A laser scanner looks out of a slot round a robot's front, and this piece is the slot's bottom and rear, closing the chassis against dripping disinfectant. From the middle of the front edge, on the upper surface, the 58 mm square, 0.17 kg scanner is centred 44 mm back, on M3 screws 34 mm square, with its lead leaving below its centre. The slot is 234 mm deep and 54 mm high under a steel ceiling, and open in front and at both sides: the chassis's steel side walls, 345.6 mm apart inside, are cut away round it and end flush with the piece's upper surface. A steel rail 312 mm long, 12 mm high and 3 mm thick is welded upright under the piece, 2.7 mm behind the front edge, to stiffen it. Over the front 26 mm the piece also covers a removable bumper 348 mm wide, with 15.2 mm outside corners and its top edge 1.5 mm down. Hands touch the front edge, and 500 are needed each year.

One sheet with one bend makes both floor and rear wall, so there is no seam at the slot's inner corner, where liquid would collect. I cut it by laser from 1.2 mm steel, weld it to the sides, ceiling and rail, and powder coat it with them.

The floor fits between the side walls for most of its depth. In the last 26 mm it widens to 348 mm and follows the bumper's rounded corners, so it roofs the bumper and leaves a gap of 0.3 mm above its edge. The rail keeps the thin sheet from sagging into this gap. The bumper can then come off forward without moving the scanner.

Four 3.4 mm holes take the scanner's screws from below. A 16.5 mm hole in their middle passes its lead and lies hidden under the scanner. The floor is level, so disinfectant would creep under a dry foot and drip through into the chassis. I therefore bed the scanner's foot on an unbroken bead of neutral-cure silicone, 5 mm in from its edge and so round all five holes. The bead is laid after powder coating, and the screws are tightened while it is soft, so that the scanner sits level. To change the scanner, one takes out its screws and cuts the bead from the slot with a thin blade. The exposed front edges are broken by 0.3 mm above and below. The rear wall rises the full 54 mm to the ceiling.

The model, in FreeCAD:

```python
"""Slot floor.

x is forward, y to the robot's left, z up; the origin lies on the ground midway between the drive wheels.
The middle of the piece's front edge, on its upper surface, is at (260, 0, 207).
"""

import FreeCAD as App
import Part
from FreeCAD import Vector
import math

T_SKIN = 1.21
BEND_R = 1.5
RELIEF = 1.5
EDGE_BREAK = 0.3  # brushed onto the cut edges that a hand meets, on pieces too large or limp for the tumbler
CLEAR = {3: 3.4, 4: 4.5, 5: 5.5, 6: 6.6}  # clearance holes
HALF_L, HALF_W = 260, 174
INSIDE_W = HALF_W - T_SKIN
CORNER_R = 14
SLOT_X, SLOT_Z0, SLOT_Z1 = 26, 207, 261  # the lidar's slot
BUMPER_SEAM = 234
LIDAR_X = 216
LIDAR_SCREWS = 34
WAY_D = 16.5
SIDES = (1, -1)  # left, right


def corners(length, width):
    return [(x * length / 2, y * width / 2) for x in SIDES for y in SIDES]


LIDAR_AT = Vector(LIDAR_X, 0, SLOT_Z0)
LIDAR_HOLES = [LIDAR_AT + Vector(x, y, -T_SKIN) for x, y in corners(LIDAR_SCREWS, LIDAR_SCREWS)]


def bent_section(y):
    """The bent sheet seen along its bend."""
    def at(x, z):
        return Vector(x, y, z)

    def bend(radius):
        x, z = SLOT_X + BEND_R, SLOT_Z0 + BEND_R
        mid = radius * math.sqrt(0.5)
        return at(x, z - radius), at(x - mid, z - mid), at(x - radius, z)

    inner = bend(BEND_R)
    outer = bend(BEND_R + T_SKIN)
    seam_top, seam_bottom = at(BUMPER_SEAM, SLOT_Z0), at(BUMPER_SEAM, SLOT_Z0 - T_SKIN)
    wall_in, wall_out = at(SLOT_X, SLOT_Z1), at(SLOT_X - T_SKIN, SLOT_Z1)
    curves = [
        Part.LineSegment(seam_top, inner[0]),
        Part.Arc(*inner),
        Part.LineSegment(inner[2], wall_in),
        Part.LineSegment(wall_in, wall_out),
        Part.LineSegment(wall_out, outer[2]),
        Part.Arc(*reversed(outer)),
        Part.LineSegment(outer[0], seam_bottom),
        Part.LineSegment(seam_bottom, seam_top),
    ]
    return Part.Face(Part.Wire([curve.toShape() for curve in curves]))


def pierce(piece, places, d, reach=8):
    """Holes through whatever lies within reach of each place."""
    for place in places:
        piece = piece.cut(Part.makeCylinder(d / 2, 2 * reach, place - Vector(0, 0, reach)))
    return piece


brushed = True

floor = bent_section(-INSIDE_W).extrude(Vector(0, 2 * INSIDE_W, 0))
roof = Part.makeBox(HALF_L - BUMPER_SEAM, 2 * HALF_W, T_SKIN, Vector(BUMPER_SEAM, -HALF_W, SLOT_Z0 - T_SKIN))
floor = floor.fuse(roof).removeSplitter()  # it roofs the bumper
front_corners = [e for e in floor.Edges if e.BoundBox.XMin > HALF_L - 0.01 and e.BoundBox.YLength < 0.01]
floor = floor.makeFillet(CORNER_R + T_SKIN, front_corners)
floor = pierce(floor, LIDAR_HOLES, CLEAR[3])
floor = pierce(floor, [LIDAR_AT], WAY_D)  # the scanner's foot is bedded on silicone round all five holes
if brushed:
    rim = [e for e in floor.Edges if e.CenterOfMass.x > BUMPER_SEAM + RELIEF and e.BoundBox.ZLength < 0.01]
    floor = floor.makeChamfer(EDGE_BREAK, rim)

result = floor
Part.show(result)
```
